For the motor end of a small drone's rotor drive we need the driving gear, 240,000 a year.

Measure from the motor's front face along its shaft. The shaft is 1.0 mm in diameter and 5 mm long, with a straight knurl, 1.06 mm over its ridges, from 2.2 to 4.6 mm. The mating wheel is acetal: 54 teeth, module 0.3, 20° pressure angle, profile shift -0.3, teeth from 1.9 to 4.4 mm. Its axis is 10.05 mm from the motor's. Its teeth are thinned by 0.05 mm, and we want 0.1 mm of backlash in the pair.

The motor goes in with your gear already fitted, through a 5.2 mm hole whose far side is at 1.0 mm. The motor gives up to 4.3 mN m and turns at 32,400 rpm at full throttle. It runs dry, with some dust.

The centre distance settles the teeth: 2 x 10.05 / 0.3 - 54 = 13. With so few, a standard 20° tooth is undercut at its root. Avoiding that takes a shift of about (17 - 13) / 17 = 0.24, so +0.3 does it, and it matches the wheel's -0.3 without moving the centres. The tips then measure 4.68 mm across and pass the 5.2 mm hole.

The face is 3.5 mm, from 1.4 to 4.9 mm on the shaft. It overlaps the wheel by 0.5 mm at each end and covers the whole knurl. The bore is 0.99 mm, so the knurl bites in and carries the torque, and a small cone at the motor end starts the press. About 1.2 mm of wall remains between bore and tooth root.

At 4.3 mN m the tooth force is 4.3 / 1.95 = 2.2 N, light enough for plastic. Nylon runs better dry against acetal than acetal on itself. Injection moulding forms teeth and bore in one shot.

The model, in build123d:

```python
"""Pinion. z = 0 is its end away from the motor, 4.9 mm from the motor's front face; +z points toward the motor."""

import math
from build123d import *

MODULE = 0.3
PINION_TEETH = 13
SHIFT = 0.3
BACKLASH = 0.1
PINION_FACE = 3.5
PINION_BORE = 0.99


def toothed(teeth, shift):
    """The outline of an involute spur wheel, 20 degrees, with a tooth on +x."""
    pitch, pressure = MODULE * teeth / 2, math.radians(20)
    base, tip, root = pitch * math.cos(pressure), pitch + MODULE * (1 + shift), pitch - MODULE * (1.25 - shift)
    involute = lambda a: math.tan(a) - a
    half = lambda r: (MODULE * (math.pi / 2 + 2 * shift * math.tan(pressure)) - BACKLASH / 2) / (2 * pitch) + involute(pressure) - involute(math.acos(min(base / r, 1)))
    edges = []
    for k in range(teeth):
        at = lambda r, side, k=k: Vector(r, 0).rotate(Axis.Z, 360 * k / teeth + side * math.degrees(half(r)))
        flank = [root, (root + tip) / 2, tip]
        edges += [Edge.make_three_point_arc(*(at(r, -1) for r in flank)), Edge.make_line(at(tip, -1), at(tip, 1)),
                  Edge.make_three_point_arc(*(at(r, 1) for r in flank[::-1])), Edge.make_line(at(root, 1), at(root, -1, k + 1))]
    return Face(Wire(edges))


with BuildPart() as pinion:
    with BuildSketch():
        add(toothed(PINION_TEETH, SHIFT))
        Circle(PINION_BORE / 2, mode=Mode.SUBTRACT)
    extrude(amount=PINION_FACE)
    add(Solid.make_cone(0.4, 0.7, 0.3, Plane.XY.offset(PINION_FACE - 0.3)), mode=Mode.SUBTRACT)

result = pinion.part
```
